Design the driving gear between a servo motor and the forearm drive of a robot. Datum is the motor's flange face. The shaft is 19 mm in diameter and 40 long, with a shoulder at 6 mm, a 6 mm key and an M6 thread in its end. The mating wheel has 60 straight teeth of module 1.5 and is 18 mm wide, from 20 to 38 mm. Its axis is 72 mm from the motor's.

The motor goes in with the gear already on it, through a 62 mm hole. The flange's pilot stands 3 mm high and doesn't turn. Top speed is 4,600 rpm, and peak torque 4 N m with losses. Both gears run in fluid grease. Our shop can hob teeth but not grind them, so a part that distorts in hardening can't be put right. 100 a year.

The centre distance and the wheel leave 36 teeth, a pitch diameter of 54 mm. The tips are at 57 mm and pass the 62 mm hole.

Load is no problem: 4 N m on a 27 mm radius is 148 N, or about 14 MPa at the tooth root. Speed is, at 13 m/s. Accurate teeth matter more than hard ones, and a quench would distort them with no grinding to follow. So I take 42CrMo4 already tempered to 30 HRC, turn it, broach the keyway and finish-hob the teeth last, on the finished bore.

The teeth run from 19 to 40.5 mm and overlap the wheel on both sides, so its full width always works. Behind them a 36 mm hub reaches back to the shaft's shoulder at 6 mm, clear of the pilot, and gives the key more length. The front stands 0.5 mm proud of the shaft, so a washer and screw clamp the gear and not the shaft's end.

CAD program (build123d, mm):

```python
"""J4 pinion."""

import math
from typing import NamedTuple
from build123d import *

X, Y, Z = Vector(1, 0, 0), Vector(0, 1, 0), Vector(0, 0, 1)
J4_MOTOR_Y = 40
J4_GEAR_Y = 60
J4_TEETH = (36, 60)
GEAR_MODULE = 1.5
BACKLASH = 0.1


class Servo(NamedTuple):
    """A housed AC servo motor; its flange face is z = 0 and its shaft points up."""
    name: str
    rating: str
    frame: float
    pilot: float
    circle: float
    screw: int
    flange: float
    shaft: float
    shaft_l: float
    key: float
    centre: int
    lengths: tuple  # stator, brake, encoder
    grams: float


SERVO_750 = Servo("750 W", "220 V 2.4 N m 3000 rpm", 100, 95, 115, 8, 12, 19, 40, 6, 6, (94, 38, 30), 4200)


def facing(out, at=(0, 0, 0)):
    return Plane(at, x_dir=Y if out.X else X, z_dir=out)


def polar(r, angle):
    return r * math.cos(math.radians(angle)), r * math.sin(math.radians(angle))


def block(x0, x1, y0, y1, z0, z1, mode=Mode.ADD):
    with Locations(((x0 + x1) / 2, (y0 + y1) / 2, (z0 + z1) / 2)):
        Box(abs(x1 - x0), abs(y1 - y0), abs(z1 - z0), mode=mode)


def pad(sketch, out, at, amount, taper=0, mode=Mode.ADD):
    extrude(facing(out, at) * sketch, amount, dir=out, taper=taper, mode=mode)


def revolved(profile):
    points = [p for k, p in enumerate(profile) if p != profile[k - 1]]
    return Solid.revolve(Face(Wire.make_polygon([(r, 0, z) for r, z in points])), 360, Axis.Z)


def turned(profile, out=Z, at=(0, 0, 0), mode=Mode.ADD):
    """Revolves a profile of (radius, height)."""
    add(facing(out, at) * revolved(profile), mode=mode)


def annulus(bore, d, z0, z1):
    return [(bore / 2, z0), (d / 2, z0), (d / 2, z1), (bore / 2, z1)]


def gear_outline(module, teeth, backlash=BACKLASH, helix=0):
    """Involute teeth of 20 degrees, the first on +x."""
    slant = math.cos(math.radians(helix))
    pitch, pressure = module * teeth / 2 / slant, math.atan(math.tan(math.radians(20)) / slant)
    base, root, tip = pitch * math.cos(pressure), pitch - 1.25 * module, pitch + module

    def half(r):
        roll = math.acos(min(base / r, 1))
        return math.degrees(math.pi / 2 / teeth - backlash / 2 / pitch + math.tan(pressure) - pressure - math.tan(roll) + roll)

    edges = []
    for k in range(teeth):
        rise, fall = ([polar(r, 360 * k / teeth + side * half(r)) for r in (root, pitch, tip)] for side in (-1, 1))
        edges += [Edge.make_three_point_arc(*rise), Edge.make_line(rise[2], fall[2]), Edge.make_three_point_arc(*fall[::-1])]
        edges.append(Edge.make_line(fall[0], polar(root, 360 * (k + 1) / teeth - half(root))))
    return Face(Wire(edges))


def keyed_bore(d, key, z0, z1):
    """A bore with its keyway to DIN 6885."""
    turned(annulus(0, d, z0, z1), mode=Mode.SUBTRACT)
    block(0, keyway_top(d, key), -key / 2, key / 2, z0, z1, Mode.SUBTRACT)


def keyway_top(d, key):
    return d / 2 + {5: 2.3, 6: 2.8, 10: 3.3}[key]


PINION_HUB, PINION_FROM, PINION_TO = 36, 6, SERVO_750.shaft_l + 0.5
PINION_TEETH_FROM = J4_GEAR_Y - J4_MOTOR_Y - 1

with BuildPart() as pinion:
    turned(annulus(0, PINION_HUB, PINION_FROM, PINION_TEETH_FROM))
    pad(gear_outline(GEAR_MODULE, J4_TEETH[0]), Z, (0, 0, PINION_TEETH_FROM), PINION_TO - PINION_TEETH_FROM)
    keyed_bore(SERVO_750.shaft, SERVO_750.key, PINION_FROM, PINION_TO)

result = pinion.part
```
